A microscope's head leans forward at 45° on a sloping face of its stand. This part is fixed in that face, carries two lenses in the beam and holds the head in place.

Distances run along the beam from the face, positive toward the head. The stand has a 30 mm bore, 10 deep, and three M3 threads at 19.5 mm radius: one straight uphill, the others 120° from it. Both lenses are 25.9 mm across and 4 thick at the edge, with a 1.6 mm dome. Their flat faces lie at +4 and −122, domes pointing apart.

The head slips over your part with a 50 mm socket; its own optics begin at +15. One M5 screw with a 90° cone point enters the socket at +8.5 and must also draw the head down onto the face. Allow 30 N for the head, acting at +130. It is taken off for service. Plan for 1,000 a year.

Two lenses 126 mm apart and the head's socket must share one axis, which suggests a single turned piece. I take 6061-T6 bar, anodised dark against stray light.

The tube is 29.95 mm outside and 23 inside, with a 26 mm recess at each end. Each lens is glued against a ledge about 1.2 mm wide, and its dome stays inside the recess. The lower recess opens downward, so without glue its lens would drop out.

A 49.95 mm flange, 14 mm high, fills the socket and stops 1 mm short of the head's optics. Round it runs a groove whose upper flank slopes at 45°. The cone point bears on this slope, so driving the screw inward pulls the head down. As the groove goes all the way round, the head can be turned level before it is clamped.

Three sunk M3 screws hold the flange. If it carried the head alone, the uphill screw would see 30 × sin 45° × 130 / 44.5 = 62 N, or 12 MPa. The clamp loads the screws far more. Tightened to 1 N m, the M5 screw pushes with about 1000 / (0.2 × 5) = 1,000 N, and the slope turns up to as much into lift on the flange. Levered about the flange's far edge, that puts at most 1,000 × 49 / 44.5 = 1,100 N on one M3 screw, or 220 MPa, about a third of the yield of class 8.8. So tighten the clamp to 1 N m and no more. The groove's floor, at 46 mm diameter, leaves 1.8 mm outside the screw holes.

The model, in OpenSCAD:

```openscad
// Relay tube.

$fn = 96;

CLAMP_AT = 8.5;
FIELD_LENS = -122;
RELAY_LENS = 4;
RELAY_SCREWS = [for (a = [90, 210, 330]) 19.5 * [cos(a), sin(a)]];
eps = 0.01;

// Holes that go down from z = 0 at each place; head: a counterbore's size and depth.
module holes(d, depth, places, head) {
    for (p = places) translate(p) {
        translate([0, 0, -depth - eps]) cylinder(d = d, h = depth + 2 * eps);
        translate([0, 0, -head[1]]) cylinder(d = head[0], h = head[1] + eps);
    }
}

// Revolved outline, with its outside corners broken by edge.
module tube(edge = 0.3) {
    rotate_extrude() polygon([
        // field end
        [26 / 2, end + edge], [26 / 2 + edge, end],
        [29.95 / 2 - edge, end], [29.95 / 2, end + edge],
        [29.95 / 2, 0],
        // flange and clamp groove
        [49.95 / 2 - edge, 0], [49.95 / 2, edge],
        [49.95 / 2, 4], [46 / 2, 5.5],
        [46 / 2, CLAMP_AT + 0.2], [49.95 / 2, CLAMP_AT + 2.175],
        [49.95 / 2, 14 - edge], [49.95 / 2 - edge, 14],
        // bore and lens seats
        [26 / 2 + edge, 14], [26 / 2, 14 - edge],
        [26 / 2, RELAY_LENS],
        [23 / 2 + edge, RELAY_LENS], [23 / 2, RELAY_LENS - edge],
        [23 / 2, FIELD_LENS + edge], [23 / 2 + edge, FIELD_LENS],
        [26 / 2, FIELD_LENS]
    ]);
}

end = FIELD_LENS - 6;

difference() {
    tube();
    translate([0, 0, 14]) holes(3.4, 14, RELAY_SCREWS, [6, 3.5]);
}
```
